A robot's column, 7 kg with its load, slides 250 mm up and down on this visible upright post, which stands 445 mm tall between a foot plate and a head plate, both with M5 screw holes at (±36.5, ±7.5) mm from its centre line. Two rail carriages bear on its front, 12.5 mm ahead of that line and centred 363 and 420 mm above the foot, each with M3 threads at ±12.5 mm across and ±10 mm in height; the column's shell begins 17 mm behind the line. A 10 mm lead screw runs down the centre, and two 5 mm cables with their plugs already fitted enter at the back, 25 mm left of centre and 18 mm above the foot, and leave at the top; the foot sees up to 30 N m of bending, and 150 are needed yearly.

The post has to be straight, hollow and the same from end to end, which is an extrusion: about 67 m a year, sawn to 445 mm. The section is 82 x 25 mm with 2.5 mm walls. Two webs make a middle chamber 32 mm wide for the lead screw and keep the cables apart from it in a side chamber.

A solid boss in each corner takes an M5 thread, 16 mm deep, at both ends. At the foot, 30 N m over about 20 mm to the far pair of screws is 750 N each. Bending stress there is only about 6 MPa.

The carriage screws go in from inside the middle chamber, so the back wall has 6.5 mm holes for the driver. An 8 mm slit runs from the foot up to the 13 mm cable hole, and the cables, drawn through the open mast with their plugs on, are laid into the hole from below.

The part in CadQuery (millimetres):

```python
"""Mast. The middle of its foot lies at (0, 61, 262); z points up and +y to the front."""

import cadquery as cq

PLATE_T = 6
TURNING_Z = 256
TURNING_TOP = TURNING_Z + PLATE_T
MAST_W = 82
MAST_D = 25
MAST_Y = 61
MAST_WALL = 2.5
MAST_TOP = 707
MAST_PORTS = (36.5, 7.5)
MAST_WEB = 16.5
DUCT_X = 25
DUCT_D = 13
DUCT_SLIT = 8
CARRIAGE_Z = (625, 682)
CARRIAGE_HOLES = (10, 12.5)
DUCT_Z = TURNING_TOP + 18

THREAD_D = 5
THREAD_PITCH = 0.8  # ISO metric coarse
THREAD_DEPTH = 16
CARRIAGE_CLEARANCE = 3.4  # M3, ISO 273 medium
DRIVER_D = 6.5

HEIGHT = MAST_TOP - TURNING_TOP
CARRIAGE_SCREWS = [
    (i * CARRIAGE_HOLES[1], z + j * CARRIAGE_HOLES[0])
    for z in CARRIAGE_Z
    for j in (1, -1)
    for i in (1, -1)
]

foot = cq.Workplane("XY", origin=(0, MAST_Y, TURNING_TOP))
rear = cq.Workplane("XZ", origin=(0, MAST_Y - MAST_D / 2, 0))
front = cq.Workplane("XZ", origin=(0, MAST_Y + MAST_D / 2, 0))


def mast_section():
    """Three chambers, for the lead screw and the harness, and a boss in each corner."""
    inside, boss = MAST_D / 2 - MAST_WALL, MAST_PORTS[0] - 4.5
    web, wall, groove = MAST_WEB + 1.5, MAST_W / 2 - MAST_WALL, MAST_PORTS[1] - 4.5
    body = foot.rect(MAST_W, MAST_D).extrude(HEIGHT).edges("|Z").fillet(3)
    middle = foot.rect(2 * MAST_WEB - 1, 2 * inside).extrude(HEIGHT).edges("|Z").fillet(1)
    side = (
        foot.polyline([
            (web, -inside), (boss, -inside), (boss, -groove), (wall, -groove),
            (wall, groove), (boss, groove), (boss, inside), (web, inside),
        ])
        .close()
        .extrude(HEIGHT)
        .edges("|Z")
        .fillet(1)
    )
    return body.cut(middle).cut(side).cut(side.mirror("YZ"))


def tapped_hole():
    """A blind tapped hole with its drill point, running along +z from the origin."""
    r, drill = THREAD_D / 2, THREAD_D - THREAD_PITCH
    depth = THREAD_DEPTH + 3 * THREAD_PITCH
    return (
        cq.Workplane("XZ")
        .polyline([
            (0, 0), (r, 0), (r, THREAD_DEPTH), (drill / 2, THREAD_DEPTH),
            (drill / 2, depth), (0, depth + 0.3 * drill),
        ])
        .close()
        .revolve(360, (0, 0, 0), (0, 1, 0))
        .val()
    )


mast = mast_section()

# The harness is drawn through the open mast with its plugs on, and laid into its hole from below
mast = mast.cut(
    rear.center(-DUCT_X, TURNING_TOP)
    .slot2D(2 * (DUCT_Z - TURNING_TOP) + DUCT_SLIT, DUCT_SLIT, 90)
    .extrude(-MAST_WALL)
)

# tapped holes in the foot and the head
head = cq.Workplane(cq.Plane((0, MAST_Y, MAST_TOP), (1, 0, 0), (0, 0, -1)))
for end in (foot, head):
    mast = mast.cut(
        end.rarray(2 * MAST_PORTS[0], 2 * MAST_PORTS[1], 2, 2)
        .eachpoint(tapped_hole(), useLocalCoordinates=True)
    )

# carriage screws, and access for the driver
mast = mast.cut(front.pushPoints(CARRIAGE_SCREWS).circle(CARRIAGE_CLEARANCE / 2).extrude(MAST_WALL))
mast = mast.cut(rear.pushPoints(CARRIAGE_SCREWS).circle(DRIVER_D / 2).extrude(-MAST_WALL))

# the harness enters
mast = mast.cut(rear.center(-DUCT_X, DUCT_Z).circle(DUCT_D / 2).extrude(-MAST_WALL))

result = mast
```
